- Barrier that fences in a trap hole on three sides, on the tilting board of a marble labyrinth.
- Its line, in mm: (0, 0), (0, 14), (23, 14), (23, -51.5).
- Trap holes of 13.5 mm at (11.5, 0), (11.5, -45) and (34.5, -34).
- The board is 3 mm plywood, with 2.7 mm fixing holes right through at (0, 0) and (23, -51.5); its underside passes close over other parts.
- The ball is 12 mm steel, 7 g, and arrives at up to about 0.6 m/s. It must be able to roll between the two legs.
- 20 are needed a year. The game stays indoors and is touched by players.

The legs stand 23 mm apart, and the ball has to fit between them. At 5 mm wide they leave 18 mm for a 12 mm ball, and 2.25 mm of plywood on each side of the trap hole between them.

Printing in resin makes the three limbs in one go, without a tool. The part is built pegs down, so the marks of the supports end up under it.

One peg stands at each end of the line, 56 mm apart, and the glue under the limbs holds the bends between. The pegs are 2.5 mm thick for the 2.7 mm holes. They are 2.8 mm long, so that nothing shows under the 3 mm board.

The barrier is 6.5 mm high, half a millimetre over the ball's centre. Its top edges have a 2.2 mm round, which is kind to fingers and still turns the ball back.

The model, in build123d:

```python
"""Maze hook."""

from build123d import *

LEAD_IN = 0.3
LANE = 23
WALL_W, WALL_H, WALL_R = 5, 6.5, 2.2
PEG_D = 2.5
PEG_L = 2.8
START_Y = 89                                # the wall along the first lane
SHAPES = {"spine": [[(LANE, 5.5), (LANE, 112)], [(LANE, 69.5), (41.5, 69.5)], [(LANE, 41), (69.5, 41)], [(LANE, START_Y), (-2 * LANE, START_Y), (-2 * LANE, 66.5)]],
          "back step": [[(-LANE, 70.5), (-LANE, 42), (-2 * LANE, 42), (-2 * LANE, 28)]],
          "front step": [[(2 * LANE, -24.5), (2 * LANE, -41), (3 * LANE, -41), (3 * LANE, -89.5)]],
          "back left corner": [[(-4 * LANE, 60.5), (-4 * LANE, 23), (-121.5, 23)]],
          "front left corner": [[(-121.5, -36), (-4 * LANE, -36), (-4 * LANE, -91.5)]],
          "middle corner": [[(-LANE, 15.5), (-LANE, -35), (0.5, -35)]],
          "front corner": [[(-2 * LANE, -90.5), (-2 * LANE, -56.5), (-22.5, -56.5)]],
          "finish corner": [[(5 * LANE, 32.5), (5 * LANE, -12.5), (134.5, -12.5)]],
          "tee": [[(3 * LANE, 19.5), (3 * LANE, -18.5)], [(3 * LANE, -6.5), (45.5, -6.5)]],
          "hook": [[(3 * LANE, 62), (3 * LANE, 76), (4 * LANE, 76), (4 * LANE, 10.5)]]}
UNDER_Z = (Align.CENTER, Align.CENTER, Align.MAX)


def maze_wall(runs, origin=(0, 0)):
    """A round-topped wall along centre lines, with a peg under each far end."""
    runs = [[Vector(*p) - Vector(*origin) for p in run] for run in runs]
    with BuildPart() as wall:
        with BuildSketch():
            for run in runs:
                for a, b in zip(run, run[1:]):
                    SlotCenterPoint((a + b) / 2, b, WALL_W)
        extrude(amount=WALL_H)
        fillet(wall.edges().group_by(Axis.Z)[-1], WALL_R)
        with Locations(runs[0][0], runs[-1][-1]):
            Cylinder(PEG_D / 2, PEG_L, align=UNDER_Z)
        chamfer(wall.edges().group_by(Axis.Z)[0], LEAD_IN)
    return wall.part


name = "hook"

result = maze_wall(SHAPES[name], SHAPES[name][0][0])
```
